Two antennas share one spot on a drone's horizontal brace tube, and need a holder that can be slid along the tube until reception is good.

The tube is 25 mm outside, painted, and must not be drilled or dented. Taking its axis as datum, one antenna stands straight up and the other hangs straight down, both in line with the axis. The upper one weighs 30 g, is 64 mm tall and has a 20 mm base. The lower one weighs 20 g, is 165 mm long and has a 13 mm base. Each has an M6 stud 6 mm long.

Air drag at 18 m/s is under 1 N, but the blades shake the frame at 40 to 77 Hz, so nothing may work loose. It is out in the rain. Quantity: 120 a year.

The holder has to grip paint without marking it and let go again, so I use a slit block with a pinch screw. A set screw would dent the tube.

The block is milled from 6061-T6, 44.5 x 40 x 22 mm, and anodised. Its profile, milled from both faces, gives the ears and both pads; the threads and the slit follow in another set-up. A printed holder would be lighter, but plastic creeps under a pinch screw.

The bore is 25.2 mm, with a 1.5 mm slit to one side. An M5 screw 22 mm from the axis closes it. Its thread is in the lower ear, so there is no loose nut. Thread locker of the reusable kind, which dries on the thread before assembly, goes on this screw and on both antenna studs, so that the blades can't shake them loose and they can still be undone. The liquid kind would creep out under the antennas and could crack their ABS bases.

A 25 mm bore would be no larger than the tube, so the block would have no play to slide and would scrape the paint. The screw takes up the 0.2 mm. Both ends of the bore have a 0.5 mm chamfer, because a sharp end would scrape the paint too.

Both pads lie 20 mm from the axis. That leaves 7.4 mm of metal over the bore, so a 6 mm stud has thread all the way and stops 1.4 mm short of the tube. The 22 mm thickness is a little more than the larger antenna's base.

The part in build123d (millimetres):

```python
"""Aerial clamp."""

import math
from functools import cache
from build123d import *

def sin(degrees):
    return math.sin(math.radians(degrees))


def tan(degrees):
    return math.tan(math.radians(degrees))


CLEAR = {3: 3.4, 4: 4.5, 5: 5.5, 6: 6.6, 8: 9.0}  # ISO 273 medium clearance holes
LEAD_IN = 0.5
BRACE_D = 25
AERIAL_CLAMP_T = 22
AERIAL_PAD = 20
AERIAL_PINCH = 22
AERIAL_PLAY = 0.2  # on the bore's diameter, to slide over the paint; the pinch screw takes it up
SLIT_W = 1.5
Y = Vector(0, 1, 0)
Z = Vector(0, 0, 1)


def outline(corners):
    """A face through corners (x, y) or (x, y, radius)."""
    points, edges, ends = [Vector(*c[:2]) for c in corners], [], []
    for k, (p, corner) in enumerate(zip(points, corners)):
        radius = corner[2] if len(corner) > 2 else 0
        a, b = (points[k - 1] - p).normalized(), (points[(k + 1) % len(points)] - p).normalized()
        half = a.get_angle(b) / 2
        back = radius / tan(half)
        ends.append((p + a * back, p + (a + b).normalized() * (radius / sin(half) - radius), p + b * back))
    for k, (start, middle, end) in enumerate(ends):
        if (start - ends[k - 1][2]).length > 1e-6:
            edges.append(Edge.make_line(ends[k - 1][2], start))
        if (end - start).length > 1e-6:
            edges.append(Edge.make_three_point_arc(start, middle, end))
    return Face(Wire(edges))


def block(xs, ys, zs, mode=Mode.ADD):
    add(Solid.make_box(*(abs(b - a) for a, b in (xs, ys, zs)), Plane((min(xs), min(ys), min(zs)))), mode=mode)


def rod(d, at, way, length, mode=Mode.ADD):
    add(Solid.make_cylinder(d / 2, length, Plane(at, z_dir=way)), mode=mode)


def bore(d, at, way, depth, lead_in=0):
    rod(d, at, way, depth, Mode.SUBTRACT)
    if lead_in:
        add(Solid.make_cone(d / 2 + lead_in, d / 2, lead_in, Plane(at, z_dir=way)), mode=Mode.SUBTRACT)


def across(corners, width, mode=Mode.ADD):
    """Extrudes corners (x, z) to both sides along y."""
    extrude(Plane.XZ * outline(corners), width / 2, both=True, mode=mode)


def pinch_clamp(corners, bore_d, thickness, pinch_at, top):
    """A block round a tube along y, slit toward +x, with an M5 pinch screw from above."""
    with BuildPart() as clamp:
        across(corners, thickness)
        for s in (1, -1):  # from both ends, so that neither is sharp
            bore(bore_d, (0, s * thickness / 2, 0), -s * Y, thickness / 2, LEAD_IN)
        block((0, 2 * pinch_at), (-thickness, thickness), (-SLIT_W / 2, SLIT_W / 2), Mode.SUBTRACT)
        bore(CLEAR[5], (pinch_at, 0, 0), Z, top)
        bore(5, (pinch_at, 0, 0), -Z, top)
    return clamp.part


AERIAL_EAR = 9


@cache
def make_aerial_clamp():
    r, tip = BRACE_D / 2 + 4, AERIAL_PINCH + 6
    side = [(tip, AERIAL_EAR, 2), (r - 2, AERIAL_EAR, 3.5), (11, AERIAL_PAD, 2), (-11, AERIAL_PAD, 2), (-r, 8, 10)]
    with BuildPart() as clamp:
        add(pinch_clamp(side + [(x, -z, *rest) for x, z, *rest in reversed(side)], BRACE_D + AERIAL_PLAY, AERIAL_CLAMP_T, AERIAL_PINCH, AERIAL_PAD))
        bore(6, (0, 0, -AERIAL_PAD), Z, 2 * AERIAL_PAD)
    return clamp.part


result = make_aerial_clamp()
```
